- Task: lets a timer's escape wheel pass one tooth at a time, and carries the inertia that sets the rate.
- Datum: the lever's axis at the lower plate's top face; x points to the escape wheel.
- Escape wheel: acetal, axis at x = 11.4 mm, 16 teeth, radius 10 mm at the tips and 8.1 mm at the roots, z = 5.9 to 7.1.
- Bearings: 1.0 mm holes below z = 0 and above z = 11.2, the upper with a 2.6 mm funnel; 0.15 mm of play, 0.3 mm of end float.
- Inertia disc: steel, 1.5 mm thick, underside at z = 8.6, bore 1.75 mm. Two 1.8 × 1.6 mm slots at a radius of 3.8 mm lie on a line 30° from x.
- Swings 11° either way, 4.3 times a second, under a few millinewtons.
- Must keep its rate in any position.
- Lightly oiled; 200,000 needed yearly.

With only millinewtons at the teeth, friction and balance matter more than strength. I mould the lever in nylon, which runs well against an acetal wheel, with its staff and both pivots in one piece.

Two round pallets, 0.9 mm across, hang down into the path of the teeth at x = 2.5 and y = ±4.7 mm, one each side of the wheel's centre line. They are carried by a plate 0.9 mm thick that clears the star by 0.6 mm. The plate is centred on the staff, so only the pallets are out of balance: 2.5 mg at 2.5 mm, or 0.0063 g mm. Gravity then hardly changes the beat, whichever way the timer hangs.

Two 1.5 mm studs pass through the disc's slots and are heat staked. Their heads are only 0.4 mm high, which leaves 0.4 mm under the upper plate even with the end float taken up.

The part in CadQuery (millimetres):

```python
"""Escape lever."""

from math import radians, tan
import cadquery as cq

DRAFT = 0.6
SLOPE = tan(radians(DRAFT))
TOP_T = 1.8
TRAIN_H = 11.2
STUD_D = 1.5
STUD_PROUD = 1.8
DISC_STAKE = (3.3, 0.4)
LEVELS = [5.9 + 1.8 * k for k in range(3)]
STAFF_D, PIVOT_PLAY, PIVOT_L, END_FLOAT, LEAD_IN_D = 1.7, 0.15, 1.4, 0.3, 2.6  # pivots, teeth and pallets have clock oil
LOWER_HOLES, TOP_HOLES = (2.2, 1.2, 1.2, 1, 1), (1.3, 1.2, 1.2, 1, 1)
PALLET_X = 2.5
PALLET_Y = 4.7
PALLET_D = 0.9
LEVER_Z, LEVER_T, LEVER_L, LEVER_W = LEVELS[1], 0.9, 8.6, 11
DISC_Z = LEVER_Z + LEVER_T
DISC_T = 1.5
DISC_TURN = 30
DISC_STUD_R = 3.8


def peg(d, z0, z1):
    """A drafted round, d across at z0, that narrows toward z1."""
    h = abs(z1 - z0)
    return cq.Solid.makeCone(d / 2, d / 2 - SLOPE * h, h, cq.Vector(0, 0, z0), cq.Vector(0, 0, z1 - z0))


def turned(*section):
    """A half section of (radius, height) points, revolved."""
    return cq.Workplane("XZ").polyline(section).close().revolve(360, (0, 0), (0, 1))


def stud(z, grip, head_d, head_h, staked):
    """A pointed stud on a face at the height z, before or after it is heat staked over a piece `grip` thick."""
    r, neck = STUD_D / 2, z + grip
    head = [(r, neck), (head_d / 2, neck), (head_d / 2 - 0.4, neck + head_h), (0, neck + head_h)]
    point = [(r, neck + STUD_PROUD - 0.5), (r - 0.4, neck + STUD_PROUD), (0, neck + STUD_PROUD)]
    return turned((0, z), (r, z), *(head if staked else point))


def staff(number, widest):
    """A moulded staff with a chamfered pivot at each end, drafted both ways from the height `widest`; its upper shoulder suits the funnel."""
    low, high = (LOWER_HOLES[number] - PIVOT_PLAY) / 2, (TOP_HOLES[number] - PIVOT_PLAY) / 2
    r, apex, tip = STAFF_D / 2, TRAIN_H - END_FLOAT + LEAD_IN_D / 2, TRAIN_H + TOP_T
    neck = r - SLOPE * (TRAIN_H - widest)
    return turned((0, -PIVOT_L), (low - 0.15, -PIVOT_L), (low, 0.15 - PIVOT_L), (low, 0), (low + 0.2, 0), (r - SLOPE * widest, 0.5), (r, widest),
                  (neck, apex - neck), (high, apex - high), (high, tip - 0.15), (high - 0.15, tip), (0, tip))


staked = True

# Balanced about its staff, so that it beats alike in any position. Origin: the lower pivot's shoulder; x points to the escape wheel
plate = (
    cq.Workplane("XY", origin=(0, 0, LEVER_Z))
    .box(LEVER_L, LEVER_W, LEVER_T, centered=(True, True, False))
    .edges("|Z")
    .fillet(1.5)
)
pallet = peg(PALLET_D, LEVER_Z, LEVELS[0])
pallets = (
    cq.Workplane("XY")
    .pushPoints([(PALLET_X, -PALLET_Y), (PALLET_X, PALLET_Y)])
    .eachpoint(lambda loc: pallet.moved(loc))
)
disc_stud = stud(DISC_Z, DISC_T, *DISC_STAKE, staked).val()
disc_studs = (
    cq.Workplane("XY")
    .polarArray(DISC_STUD_R, DISC_TURN, 360, 2)
    .eachpoint(lambda loc: disc_stud.moved(loc))
)
lever = staff(4, DISC_Z).union(plate).union(pallets).union(disc_studs)

result = lever
```
